- Closes the rod end of a robot's balancing cylinder and joins its oil room to two gas accumulators.
- Barrel: bore 90 mm, end collar Ø152 with four M16 threads on a Ø124 circle, at 45° to the line through the accumulators.
- Rod Ø50, guided by a 50 × 55 × 40 bush and sealed by a 50 × 60 × 8 seal. A gland with a Ø60 × 4 spigot closes the seal's room from outside, held by four M8 screws on a Ø78 circle.
- Accumulators: Ø172 × 290, port M30×1.5, lying back alongside the barrel, one on each side.
- Also to be connected: filling valve M12×1.5, pressure gauge M16×1.5, burst disc M16×1.5. Ports to ISO 9974-1.
- Pressure up to 215 bar, changing with every stroke.
- 400 a year.

At 215 bar a solid block with drilled passages leaves no pipes to leak. It is milled from thick S355 plate.

- Thickness: with its 8 mm spigot the 56 mm block is 64 mm long, which holds the bush (40), a land (12), the seal (8) and the gland's spigot (4).
- The accumulators sit 164 mm out, 2 mm clear of the barrel's collar.
- The outline is a 140 mm square for the barrel, crossed by an arm 68 mm wide and 396 mm long. That length keeps the end ports' 16 mm threads just outside the M30 ports.
- A passage drilled from each end meets a Ø10 hole into the cylinder. The end holes take the burst disc and a plug.
- Every side port has a Ø32 spot face for a bonded seal.
- Pressure lifts the block with up to 137 kN, or 34 kN on each of four M16 screws. An O-ring groove surrounds the spigot.

The part in CadQuery (millimetres):

```python
"""Manifold."""

import math
import cadquery as cq

FIT = 0.04  # least play of a pilot in its bore
BORE = 90
ROD = 50
TIE_R = 62
MANIFOLD = (140, 396, 56)
VESSEL_OUT = 164
SPIGOT = 8
MANIFOLD_ARM, GALLERY_Z, OIL_PORT = 68, 30, 37.5
PORT_FACE = (32, 2)
ROD_BUSH = (55, 40)
ROD_SEAL = (60, 8)
ROD_GLAND = (96, 14, 4)
BARREL_SEAL = (95, 3, 2.4)
ROD_SEAL_AT = MANIFOLD[2] - ROD_GLAND[2] - ROD_SEAL[1]
LEAD = 0.5


def drill(at, outward, d, depth, thread=0, pitch=0):
    """A drilled hole, tapped at the major diameter; the drill's point is 118 degrees."""
    r = round(d - pitch + 0.001, 1) / 2
    mouth = [(d / 2, 0), (d / 2, -thread), (r, -thread)] if thread else [(r, 0)]
    tool = (
        cq.Workplane("XZ")
        .polyline([(0, 0), *mouth, (r, -depth), (0, -depth - 0.6 * r)])
        .close()
        .revolve(360, (0, 0, 0), (0, 1, 0))
    )
    return tool.val().moved(cq.Location(cq.Plane(origin=at, normal=outward)))


# cross-shaped block with the tie rods' holes
block = (
    cq.Workplane("XY")
    .box(MANIFOLD[0], MANIFOLD[0], MANIFOLD[2], centered=(True, True, False))
    .union(cq.Workplane("XY").box(MANIFOLD_ARM, MANIFOLD[1], MANIFOLD[2], centered=(True, True, False)))
    .edges("|Z")
    .fillet(12)
    .faces(">Z")
    .workplane(origin=(0, 0, 0))
    .polarArray(TIE_R, 45, 360, 4)
    .hole(17.5)
)

# barrel's seal groove and spigot
block = block.cut(
    cq.Workplane("XY").circle(BARREL_SEAL[0] / 2 + 4).circle(BARREL_SEAL[0] / 2).extrude(BARREL_SEAL[2])
)
block = block.union(cq.Workplane("XY").circle((BORE - FIT) / 2).extrude(-SPIGOT))

# bush's seat, rod's passage and rod seal's seat
bush_r, rod_r, seal_r = ROD_BUSH[0] / 2, (ROD + 0.5) / 2, ROD_SEAL[0] / 2
bush_end = ROD_BUSH[1] - SPIGOT
block = block.cut(
    cq.Workplane("XZ")
    .polyline([
        (0, -SPIGOT),
        (bush_r + LEAD, -SPIGOT),
        (bush_r, -SPIGOT + LEAD),
        (bush_r, bush_end),
        (rod_r, bush_end),
        (rod_r, ROD_SEAL_AT),
        (seal_r, ROD_SEAL_AT),
        (seal_r, MANIFOLD[2] - LEAD),
        (seal_r + LEAD, MANIFOLD[2]),
        (0, MANIFOLD[2]),
    ])
    .close()
    .revolve(360, (0, 0, 0), (0, 1, 0))
)

# valve port, gauge port and gallery ends, each with its sealing face
side = MANIFOLD_ARM / 2 - PORT_FACE[1]
end = MANIFOLD[1] / 2 - PORT_FACE[1]
SIDE_PORTS = [
    ((-side, -160, GALLERY_Z), (-1, 0, 0), 12, side),
    ((-side, 160, GALLERY_Z), (-1, 0, 0), 16, side),
    ((0, -end, GALLERY_Z), (0, -1, 0), 16, end - OIL_PORT),
    ((0, end, GALLERY_Z), (0, 1, 0), 16, end - OIL_PORT),
]
for at, outward, d, depth in SIDE_PORTS:
    face = cq.Workplane(cq.Plane(origin=at, normal=outward)).circle(PORT_FACE[0] / 2).extrude(PORT_FACE[1])
    block = block.cut(face).cut(cq.Workplane(obj=drill(at, outward, d, depth, 16, 1.5)))

# vessel ports and oil ports, from below
for s in (-1, 1):
    vessel_port = drill((0, s * VESSEL_OUT, 0), (0, 0, -1), 30, GALLERY_Z + 4, 20, 1.5)
    oil_port = drill((0, s * OIL_PORT, -SPIGOT), (0, 0, -1), 10, GALLERY_Z + SPIGOT)
    block = block.cut(cq.Workplane(obj=vessel_port)).cut(cq.Workplane(obj=oil_port))

# gland's M8 threads
for angle in (45, 135, 225, 315):
    a = math.radians(angle)
    thread = drill((39 * math.cos(a), 39 * math.sin(a), MANIFOLD[2]), (0, 0, 1), 8, 13 + 3 * 1.25, 13, 1.25)
    block = block.cut(cq.Workplane(obj=thread))

result = block
```
